This block joins four heat pipes to a processor and takes the clamp force that presses them together; 200,000 are needed a year. From the centre of the contact face (z = 0, pipes along x), the 6 mm pipes lie at y = ±3.6 and ±10.8 with their axes at z = 2.3, are flattened at z = 0, and start to bend upward about 17 to 18 mm either side of centre. Two screws with 5 mm shanks stand at y = ±23.5, each with an 8.1 mm spring whose foot is at z = 12 and a retaining ring that stops against the block at z = 11; each spring can press with 145 N, the hot area is 25 x 25 mm, and fins begin at z = 45.5.

Everything here runs along the pipes, so one extruded section in aluminium 6063-T6 gives grooves, ribs and wings together. It is sawn to 37 mm, which ends about where the pipes begin to bend. The grooves leave 0.1 mm round the pipes for solder and 1 mm webs between them. Nickel plating lets the solder wet the aluminium, and the face is skimmed with the pipes in place.

The wings are 2.5 mm thick. The screw's lever from the neck is 8 mm, so the moment is 145 × 8 = 1,160 N·mm. If only half the 37 mm width carries it, the stress is 60 MPa, well below yield. Seats 8.6 mm wide and 1.5 mm deep locate the springs and leave a 1 mm floor, with 5.2 mm holes for the shanks. Five ribs, 4.5 mm high, add some cooling surface on top.

CAD program (CadQuery, mm):

```python
"""Base."""

import cadquery as cq

BASE_L, BASE_W, BASE_H, WING_T = 37, 58, 13.5, 2.5
NECK_W, FOOT_W, FOOT_H = 31, 34, 5.5
RIBS, RIB_PITCH, RIB_GAP, RIB_H = 5, 4.5, 2.5, 4.5
PIPES = 4
PIPE_D = 6
PIPE_PITCH = 7.2
PIPE_Z = 2.3
SOLDER_GAP = 0.1  # round the pipes in the base's grooves
SCREW_Y, SCREW_HOLE = 23.5, 5.2
SPRING_SEAT_D, SPRING_SUNK = 8.6, 1.5  # the spring's seat in the wing


def mirrored(half):
    """A whole outline from its right half, as (x, y, corner radius)."""
    return [*half, *((-x, y, r) for x, y, r in reversed(half))]


def outline(corners):
    """A sketch from (x, y, corner radius)."""
    points = [c[:2] for c in corners]
    sketch = cq.Sketch().polygon([*points, points[0]])
    for radius in sorted({c[2] for c in corners} - {0}):
        spots = [cq.Vector(*c[:2]) for c in corners if c[2] == radius]
        sketch = (
            sketch.vertices()
            .filter(lambda v: any((v.Center() - s).Length < 1e-4 for s in spots))
            .fillet(radius)
            .reset()
        )
    return sketch


PIPE_Y = [(k - (PIPES - 1) / 2) * PIPE_PITCH for k in range(PIPES)]


def base_section():
    """The extrusion: pipe grooves below, ribs and two wings above."""
    r, wing = PIPE_D / 2 + SOLDER_GAP, BASE_H - WING_T
    grooves = [c for y in PIPE_Y if y > 0 for c in ((y - r, 0, 0), (y - r, PIPE_Z + r, 3), (y + r, PIPE_Z + r, 3), (y + r, 0, 0))]
    side = [(FOOT_W / 2 - 1, 0, 0), (FOOT_W / 2, 1.5, 0), (FOOT_W / 2, FOOT_H, 0.6), (NECK_W / 2, FOOT_H, 0.6), (NECK_W / 2, wing, 1),
            (BASE_W / 2, wing, 0.6), (BASE_W / 2, BASE_H, 0.6)]
    gaps = [(RIBS / 2 - k) * RIB_PITCH for k in range((RIBS + 1) // 2)]
    ribs = [c for y in gaps for c in ((y + RIB_GAP / 2, BASE_H, 0.6), (y + RIB_GAP / 2, BASE_H - RIB_H, 1), (y - RIB_GAP / 2, BASE_H - RIB_H, 1), (y - RIB_GAP / 2, BASE_H, 0.6))]
    return mirrored(grooves + side + ribs)


result = (
    cq.Workplane("YZ")
    .placeSketch(outline(base_section()))
    .extrude(BASE_L / 2, both=True)
    .copyWorkplane(cq.Workplane("XY", origin=(0, 0, BASE_H)))
    .pushPoints([(0, -SCREW_Y), (0, SCREW_Y)])
    .cboreHole(SCREW_HOLE, SPRING_SEAT_D, SPRING_SUNK)
)
```
